An elbow-shaped robot housing has a service opening on its outer corner; behind it are wires and, in one of two places, a drive's plugs. Design its lid.

- The housing is two Ø142 barrels meeting at a right angle. Seen from the side, from where their axes cross, the seat is a smooth S through (−71, −25) and (54, 71) mm, tilted 37° on average.
- Gasket on the seat: soft silicone, 1.7 mm thick, which seals at 1.2 mm.
- Six catches in the housing wall, three a side, at −35.5, 7.1 and 49.7 mm along the tilted seat. Each is 11 mm wide, with its edge 7 mm below the seat and 5 mm in from the outline.
- No visible fasteners. It comes off with a flat lever and goes back by hand.
- Knocks, oil mist, hosing; IP65.
- It may stand up to 5 mm proud of the housing's shape.
- 4,000 a year.

A lid that is knocked, prised off and pressed back needs a tough material that bends. I mould it in polycarbonate, coloured through, so scratches don't show bare metal.

The outside repeats the housing's own rounded corner, moved out by 1.9 mm and drawn in 1 mm from the seat's edge. The wall is 2.5 mm. Round the rim a solid land, 5.8 mm wide, follows the S and presses the gasket evenly; the hollow inside has 1° of draft.

Six hooks, 10 mm wide and 1.3 mm thick, hold it. Each catches by 0.8 mm and is placed to hold the gasket at 1.2 mm. Snapping in bends a hook about 9 mm long by 0.8 mm, a strain of 1.5 × 1.3 × 0.8 / 9² = 1.9 %, which polycarbonate bears in a smooth hook. A sharp corner between hook and land would at least double the strain there, to about polycarbonate's limit of 4 %, and the hook might crack. So each root has a 0.5 mm round on its outer side, which is the side that stretches. With it the strain there is about 1.3 times that of a smooth hook, or 2.5 %. The holding face slopes at 30°, so the hook lets go when the lid is prised up. All hook ends lie along one direction, so that the mould's slides can draw past them.

CAD program (build123d, mm):

```python
"""Medium cap. The origin is where the barrels' axes cross; the cap is turned by 37 degrees, so that its seat lies level and z points out of the housing."""

import functools
import math
from types import SimpleNamespace
from build123d import *

DRAFT = 1
BIG_END = SimpleNamespace(
    name="Arm", cam_seat=24, journal=22.5, rear=("6809", 29, 40), hub=34, rotor_seat=21.5, tail=20, bore=16, sleeve_wall=1.8, carrier=5, notch=10,
    brake_high=19, brake_screw=(3, 20), encoder=26,
    board=55, board_hole=15.5, board_notch=6, spacer=(3, 25), spacer_circle=50.5, phases={"U": (3, 6), "V": (2, 5), "W": (1, 4)},
    bus_at=35, bus_high=24, motor_at=32.7, motor_high=29, pegs=((35, 10.9), (35, -10.9)), supplies=("+48V", "+48V"),
    post_high=30, posts={(toward, side): (x, side * y) for toward, x, y in (("shaft", 0, 25.5), ("branch", 13, 35)) for side in (1, -1)})
ELBOW_BRAKE = SimpleNamespace(name="Elbow", radius=42, torque=6, grams=600)
MEDIUM = SimpleNamespace(
    name="Medium", radius=71, wall=6, end_wall=10, deck=7, hook=10, shelf=57, shelf_high=16,
    band=16, stretch=1, neck=51, groove=1.5, flank=3.5, rim=3.5, throat=39, teeth=16, tooth_bore=50.5, clamp_screw=(6, 20), clamp_circle=62, clamp_seat=10,
    tube_seat=67, tube_bore=54, tube_web=11, tube_circle=60.5, tube_screw=(5, 16), mount_z=17,
    gear=32, ratio=100, cup=39.8, mesh=41.3, brim=54, cam=29.5, lobe=0.4, cam_wide=12, nose=0, pilot=43, race=54, roller=2.8, track=56, ring=66.5,
    screws=20, output_circle=46.5, output_screw=(4, 35), gear_circle=62, gear_screw=(4, 45), unit_screw=(3, 12),
    ring_z=7, lip_z=16.5, race_z=19.5, rim_z=35, plate_z=38.5, floor_z=44, can_z=86,
    front=("6812", 39, 105), front_journal=30, front_wide=10, collar=31.5,
    stator=47, rotor=34, yoke=6, stack=31, turns=3.5, can=55, can_circle=51, carrier_screw=(3, 12), end=BIG_END, brake=ELBOW_BRAKE,
    motor="3.6 Nm rated, 9 Nm peak", amps=17, motor_wire=("AWG16", 2.05), rated=281, peak=433, speed=150)
CROOK, BLEND_BACK, BLEND_TOP, FULLNESS = 0.1, 1.25, 1.7, 1.3  # an elbow's blend, in radii
CAP_RIM = ((-1, -0.35), (-0.5, 0.62), (0.4, 0.62), (0.76, 1))  # the curve that a cap sits on, in radii
CAP_TILT, CAP_PROUD, CAP_WALL, CAP_INSET, CAP_LAND = 37, 1.9, 2.5, 1, 6.8
GASKET_SQUEEZED = 1.2
HOOKS, HOOK_INSET, HOOK_THICK, HOOK_PLAY, CATCH_PLAY, BARB, BARB_LONG = (-0.5, 0.1, 0.7), 5, 1.3, 0.2, 0.05, 1, 3.5
CATCH_RAMP = 30  # lets go when the cap is prised up
HOOK_ROUND = 0.5  # at each hook's root, on the outer side, which stretches as the hook snaps in


def elbow_body(r, barrel, branch):
    """Two equal barrels at a right angle, blended tightly in the crook and broadly over the corner."""
    back = lambda u: (CROOK + BLEND_BACK) / 2 * r + (CROOK - BLEND_BACK) / 2 * u
    top = lambda u: (CROOK + BLEND_TOP) / 2 * r + (CROOK - BLEND_TOP) / 2 * u
    faces = []
    for a, b in ((r, r), (-r, r), (-r, -r), (r, -r)):
        quarter = (a, 0, 1), (a, b, math.sqrt(0.5)), (0, b, 1)
        faces.append(Face.make_bezier_surface([[(u, y, -u - back(u)), (u, y, -u), (u + top(u), y, -u)] for u, y, _ in quarter], [[w, w * FULLNESS, w] for _, _, w in quarter]))
    for length, start, cut in (
            (barrel, Plane((0, 0, -barrel), (1, 0, 0), (0, 0, 1)), Plane((0, 0, -back(0)), z_dir=(1 + (CROOK - BLEND_BACK) / 2, 0, 1))),
            (branch, Plane((branch, 0, 0), (0, 0, -1), (-1, 0, 0)), Plane((top(0), 0, 0), z_dir=(-1, 0, -1 - (CROOK - BLEND_TOP) / 2)))):
        leg = Solid.make_cylinder(r, length + 2 * r, start).split(cut, Keep.BOTTOM)
        faces += [f for f in leg.faces() if f not in leg.faces().filter_by(cut)]
    return Solid(Shell(faces)).fix()


CAP_PLANE = Plane.XY.rotated((0, -CAP_TILT, 0))
CAP_OUT, FROM_CAP = CAP_PLANE.z_dir, CAP_PLANE.location.inverse()


def rim_curve(r):
    curve = Edge.make_bezier(*[(x * r, -2 * r, z * r) for x, z in CAP_RIM])
    return Edge.make_spline([curve @ 0 - (curve % 0) * 0.3 * r, *[curve @ (k / 8) for k in range(9)], curve @ 1 + (curve % 1) * 0.3 * r])


@functools.cache
def under_cap(r, lift=0):
    """All that lies on the housing's side of a cap's seat."""
    curve = rim_curve(r)
    a, b = curve @ 0, curve @ 1
    corners = [b, (4 * r, a.Y, b.Z), (4 * r, a.Y, -4 * r), (-3 * r, a.Y, -4 * r), (-3 * r, a.Y, a.Z - r), a]
    outline = Wire([curve, *[Edge.make_line(p, q) for p, q in zip(corners, corners[1:])]])
    return Solid.extrude(Face(outline), (0, 4 * r, 0)).translate(CAP_OUT * lift)


@functools.cache
def seat_points(r):
    seat = [f for f in (elbow_body(r, 2 * r, 2 * r) & under_cap(r)).faces() if f.geom_type == GeomType.EXTRUSION][0].outer_wire()
    return [Vector(p.X, p.Y) for p in (CAP_PLANE.to_local_coords(seat @ (k / 40)) for k in range(40))]


@functools.cache
def cap_outline(r, inset):
    """The seat's edge as seen from the cap, drawn in by inset."""
    edge = Edge.make_spline(seat_points(r), periodic=True)
    middle = edge.bounding_box().center()
    points = []
    for k in range(40):
        at, inward = edge @ (k / 40), (edge % (k / 40)).cross(Vector(0, 0, 1))
        points.append(at + inward * inset * math.copysign(1, inward.dot(middle - at)))
    return Edge.make_spline(points, periodic=True)


def cap_prism(r, inset, draft=0):
    if draft:
        return Solid.make_loft([CAP_PLANE * Pos(0, 0, z * r) * Wire([cap_outline(r, inset + (z - 0.3) * r * math.tan(math.radians(draft)))]) for z in (0.1, 1.3)], ruled=True)
    return Solid.extrude(CAP_PLANE * Face(Wire([cap_outline(r, inset)])), CAP_OUT * 1.3 * r)


@functools.cache
def seat_profile(r):
    return [CAP_PLANE.to_local_coords(p) for p in rim_curve(r).positions([k / 800 for k in range(801)])]


def seat_height(r, x):
    return min(seat_profile(r), key=lambda p: abs(p.X - x)).Z


def hook_planes(s):
    """In the cap's frame, at the middle of each catch's edge: x along it, y into the housing's wall."""
    edge, planes = cap_outline(s.radius, HOOK_INSET).positions([k / 800 for k in range(800)]), []
    for at in HOOKS:
        for side in (1, -1):
            half = [p for p in edge if side * p.Y > 0]
            a, b = [min(half, key=lambda p: abs(p.X - at * s.radius - end * side * s.hook / 2)) for end in (-1, 1)]
            planes.append(Plane((a + b) / 2 + Vector(0, 0, seat_height(s.radius, at * s.radius) - s.deck), b - a, (0, 0, 1)))
    return planes


def across_hook(plane, x, y, z):
    """A hook's ends lie along the cap's y, which is the way its slide draws."""
    return plane.from_local_coords((x, 0, z)) + Vector(0, y / plane.y_dir.Y, 0)


def cap_hooks(s):
    hooks, ramp = [], math.tan(math.radians(CATCH_RAMP))
    y, catch = -HOOK_PLAY, HOOK_PLAY * ramp - CATCH_PLAY
    for plane in hook_planes(s):
        outlines = []
        for x, lean in ((-s.hook / 2, -0.02), (s.hook / 2, 0.02)):
            root = seat_height(s.radius, across_hook(plane, x, y, 0).X) + GASKET_SQUEEZED + 0.8 - plane.origin.Z
            low = root - 0.9  # just under the land; the round's curve starts on the hook's face and ends inside the land
            corners = ((y + 0.9, low + 0.3), (y, low), (y, low - HOOK_ROUND), (y, catch), (y + BARB, catch - BARB * ramp), (y + BARB, catch - 1), (y - 0.4, catch - BARB_LONG),
                       (y - HOOK_THICK + 0.2, catch - BARB_LONG), (y - HOOK_THICK, root), (y + 0.9, root))
            points = [across_hook(plane, x + lean * (z - v), v, z) for v, z in corners]
            outlines.append(Wire([Edge.make_bezier(*points[:3]), *[Edge.make_line(p, q) for p, q in zip(points[2:], points[3:] + points[:1])]]))
        hooks.append(Solid.make_loft(outlines, ruled=True))
    return hooks


def cap_dome(s, wall, inset, draft=0):
    r = s.radius
    return FROM_CAP * (elbow_body(r - wall, 2 * r, 2 * r).translate(CAP_OUT * CAP_PROUD) & cap_prism(r, inset, draft))


s = MEDIUM

with BuildPart() as part:
    add(cap_dome(s, 0, CAP_INSET))
    add(FROM_CAP * under_cap(s.radius, GASKET_SQUEEZED), mode=Mode.SUBTRACT)
    add(cap_dome(s, CAP_WALL, CAP_LAND, DRAFT), mode=Mode.SUBTRACT)
    add(cap_hooks(s))

result = part.part
```
